- The inner end of a leg arm in a pipe carrier. Two arms cross like scissors, and their wheels must run in one track.
- Datum: the crossing, a 10 mm pin; x toward the wheel.
- Root: 10 mm pin at x = -130, in a gap of 32.4 mm.
- Bushes for all pivots: 10 mm bore, 12 mm outside, 12 mm long, with a flange 18 × 1 mm.
- Arm tube: 30 wide, 25 high, 2 mm wall, starting at x = 90; 5.5 mm holes every 15 mm through its side walls.
- The angle between the arms runs from 20° to 110°.
- Load: 5.5 kN between root and crossing when lifting, 7.5 kN at the drive's limit, then with up to 280 N at the wheel, 520 mm out.
- Damp, 90 °C, no lubrication.
- 480 a year.

One track for both wheels means that the arms must cross within one arm's width. So the lever is half-lapped: 13.9 mm of its 30 mm remains, and the 2.2 mm between two levers holds the two bush flanges.

At 20° two 25 mm high arms overlap for 12.5 × (1 + cos 20°) / sin 20° = 71 mm each way. The lap reaches 78 mm.

The lap lies off the arm's centre, which bends it. At the lightening pockets the section modulus is about 400 mm³: 7,500 × 9.5 / 400 = 180 MPa, plus nearly 40 direct and about 100 from the wheel. That is beyond the yield of 6061, so the lever is of 7075.

A spigot 55 mm long fills the tube, with M5 threads at x = 105 and 135. Lap, pockets and bush seats are milled in one set-up, which keeps the pivots parallel.

The part in FreeCAD (millimetres):

```python
"""Leg lever. Two levers cross in a half lap, so that both wheels run in one track."""

import FreeCAD as App
import Part
from FreeCAD import Vector

LEAD_IN = 0.5
ROOT_ARM = 130
ARM_WIDTH, ARM_HEIGHT, TUBE_WALL, SPIGOT_PLAY = 30, 25, 2, 0.3
SPIGOT_WIDTH, SPIGOT_HEIGHT = (size - 2 * TUBE_WALL - SPIGOT_PLAY for size in (ARM_WIDTH, ARM_HEIGHT))
TUBE_START, TUBE_END, SPIGOT_LENGTH = 90, 405, 55
TUBE_PITCH, TUBE_SCREW = 15, 5
TUBE_HOLES = range(TUBE_START + TUBE_PITCH, TUBE_END, TUBE_PITCH)
LEVER_SCREWS = (TUBE_HOLES[0], TUBE_HOLES[2])
LAP_LENGTH, LAP_FACE = 156, 1.1
LAP_POCKET, LAP_POCKET_X, LAP_WEB, LEVER_WINDOW, SPIGOT_WINDOW = (54, 15), 45, 4, (32, 15), (17, 13)
BUSH_OUTSIDE = 12
RUN_OUT = 6.5  # the cutter's radius behind a spigot
UP = Vector(0, 0, 1)
DOWN = Vector(0, 0, -1)


def hole(place, d, depth):
    return Part.makeCylinder(d / 2, depth, place, DOWN)


def lead_in(place, d, direction=DOWN):
    return Part.makeCone(d / 2 + LEAD_IN, d / 2 - 0.2, LEAD_IN + 0.2, place, direction)


def seat(place, d, depth):
    return [hole(place, d, depth), lead_in(place, d)]


def run_outs(x, width):
    """The sides of a spigot end in the cutter's radius, behind the shoulder."""
    return [
        Part.makeCylinder(RUN_OUT, ARM_WIDTH, Vector(x, side * (width / 2 + RUN_OUT), -ARM_WIDTH / 2))
        for side in (-1, 1)
    ]


def slot(x, length, width, z, height):
    r = width / 2
    a = length / 2 - r
    outline = [
        Part.LineSegment(Vector(x - a, -r, z), Vector(x + a, -r, z)),
        Part.Arc(Vector(x + a, -r, z), Vector(x + a + r, 0, z), Vector(x + a, r, z)),
        Part.LineSegment(Vector(x + a, r, z), Vector(x - a, r, z)),
        Part.Arc(Vector(x - a, r, z), Vector(x - a - r, 0, z), Vector(x - a, -r, z)),
    ]
    return Part.Face(Part.Wire([c.toShape() for c in outline])).extrude(Vector(0, 0, height))


half = ARM_WIDTH / 2
part = Part.makeBox(ROOT_ARM + TUBE_START, ARM_HEIGHT, ARM_WIDTH, Vector(-ROOT_ARM, -ARM_HEIGHT / 2, -half))
part = part.fuse(Part.makeCylinder(ARM_HEIGHT / 2, ARM_WIDTH, Vector(-ROOT_ARM, 0, -half))).removeSplitter()
part = part.cut(run_outs(TUBE_START, SPIGOT_HEIGHT))

end, side, bottom = TUBE_START + SPIGOT_LENGTH, SPIGOT_HEIGHT / 2, -SPIGOT_WIDTH / 2
spigot = Part.Face(Part.makePolygon([
    Vector(TUBE_START, -side, bottom),
    Vector(end - 1, -side, bottom),
    Vector(end, -side + 1, bottom),
    Vector(end, side - 1, bottom),
    Vector(end - 1, side, bottom),
    Vector(TUBE_START, side, bottom),
    Vector(TUBE_START, -side, bottom),
])).extrude(Vector(0, 0, SPIGOT_WIDTH))
spigot = spigot.cut(slot(sum(LEVER_SCREWS) / 2, *SPIGOT_WINDOW, bottom, SPIGOT_WIDTH))
part = part.fuse(spigot).removeSplitter()

part = part.cut(Part.makeBox(
    LAP_LENGTH, ARM_HEIGHT, half + LAP_FACE, Vector(-LAP_LENGTH / 2, -ARM_HEIGHT / 2, -LAP_FACE)
))

# lightening pockets
floor = LAP_WEB - half
part = part.cut([
    slot(-LAP_POCKET_X, *LAP_POCKET, floor, ARM_WIDTH),
    slot(LAP_POCKET_X, *LAP_POCKET, floor, ARM_WIDTH),
    slot(-(ROOT_ARM + LAP_LENGTH / 2) / 2 + 3, *LEVER_WINDOW, floor, ARM_WIDTH),
])

cuts = seat(Vector(0, 0, -LAP_FACE), BUSH_OUTSIDE, half)
cuts += seat(Vector(-ROOT_ARM, 0, half), BUSH_OUTSIDE, ARM_WIDTH)
cuts.append(lead_in(Vector(-ROOT_ARM, 0, -half), BUSH_OUTSIDE, UP))
cuts += [hole(Vector(x, 0, half), TUBE_SCREW, ARM_WIDTH) for x in LEVER_SCREWS]
for tool in cuts:
    part = part.cut(tool)

result = part.removeSplitter()
Part.show(result)
```
